This is the post at the plain end of a portal that stands over a grill's firebox and carries a winding shaft. Heights are from the grill's base.

The post stands on a foot plate whose top is at 323 mm. At its top it joins a horizontal 50 mm square tube, which ends flush with the post's outer face and has its top at 920 mm. The shaft's bush is at 850 mm; it is 25 mm in outside diameter and 30 mm long, with a flange on the outer face. A guide tube, 40 mm wide, is welded up the inner face to 825 mm. A spit bracket is fixed to the outer face by two M5 screws, at 420 and 450 mm.

At worst the shaft presses down with 441 N, a hand pushes across the portal with 50 N at shaft height, and the guide adds a couple of 49 Nm in the same direction. It lives outdoors, beside a fire. 300 a year.

Strength hardly matters here: 50 N x 527 mm is 26 Nm, and with the guide's 49 Nm that makes 75 Nm, about 19 MPa in the tube I choose. The joints set the section. Stainless box tube of 50 x 30 x 2 mm is as deep as the bush is long, so the bush bears in both walls. Its 50 mm face leaves 5 mm beside the guide at each side for the weld.

The top is mitred into the crossbar. A 30 mm post against a 50 mm bar needs an uneven mitre, so the cut lies 31 degrees from the post's axis: the outer face runs up to 920 mm and the inner one stops at 870 mm. That shuts both tubes without caps.

The tube is sawn and drilled in a jig. The 25 mm bush seat is bored through both walls only after welding, because weld pull would put it out of line with the other post. A 2 mm wall holds too little M5 thread, so two 7 mm holes take rivet nuts.

The model, in OpenSCAD:

```openscad
// Far upright. Heights as in the product; +x is the outer face.

$fn = 96;

PLATE = 3;
BOX_H = 320;
PORTAL_H = 920;
TUBE = 50;
POST_D = 30;
TUBE_WALL = 2;
TUBE_R = 3;
POST_Z = BOX_H + PLATE;
SPIT_Z = 435;
SPIT_SCREWS = 30;
RIVET_NUT_D = 7;
SHAFT_Z = 850;
BUSH_SEAT = 25;

eps = 0.1;

module rounded_rect(w, h, r) {
    offset(r = r)
        square([w - 2 * r, h - 2 * r], center = true);
}

// Tube along z, standing on the origin.
module box_tube(w, h, wall, r, length) {
    linear_extrude(height = length)
        difference() {
            rounded_rect(w, h, r);
            rounded_rect(w - 2 * wall, h - 2 * wall, r - wall);
        }
}

// A mitre at the upper end, for a tube of width TUBE, leaves the +x side long.
module mitre() {
    translate([POST_D / 2, 0, PORTAL_H])
        rotate([90, 0, 0])
            linear_extrude(height = 2 * TUBE, center = true)
                polygon([
                    [-1.1 * POST_D, -1.1 * TUBE],
                    [0.1 * POST_D, 0.1 * TUBE],
                    [-1.1 * POST_D, 0.1 * TUBE]
                ]);
}

difference() {
    // The mitre trims the tube to PORTAL_H.
    translate([0, 0, POST_Z])
        box_tube(POST_D, TUBE, TUBE_WALL, TUBE_R, PORTAL_H - POST_Z + eps);

    mitre();

    translate([0, 0, SHAFT_Z])
        rotate([0, 90, 0])
            cylinder(d = BUSH_SEAT, h = POST_D + 2 * eps, center = true);

    // Rivet nuts sit in the outer wall only.
    for (z = [SPIT_Z - SPIT_SCREWS / 2, SPIT_Z + SPIT_SCREWS / 2])
        translate([POST_D / 2 - TUBE_WALL - eps, 0, z])
            rotate([0, 90, 0])
                cylinder(d = RIVET_NUT_D, h = TUBE_WALL + 2 * eps);
}
```
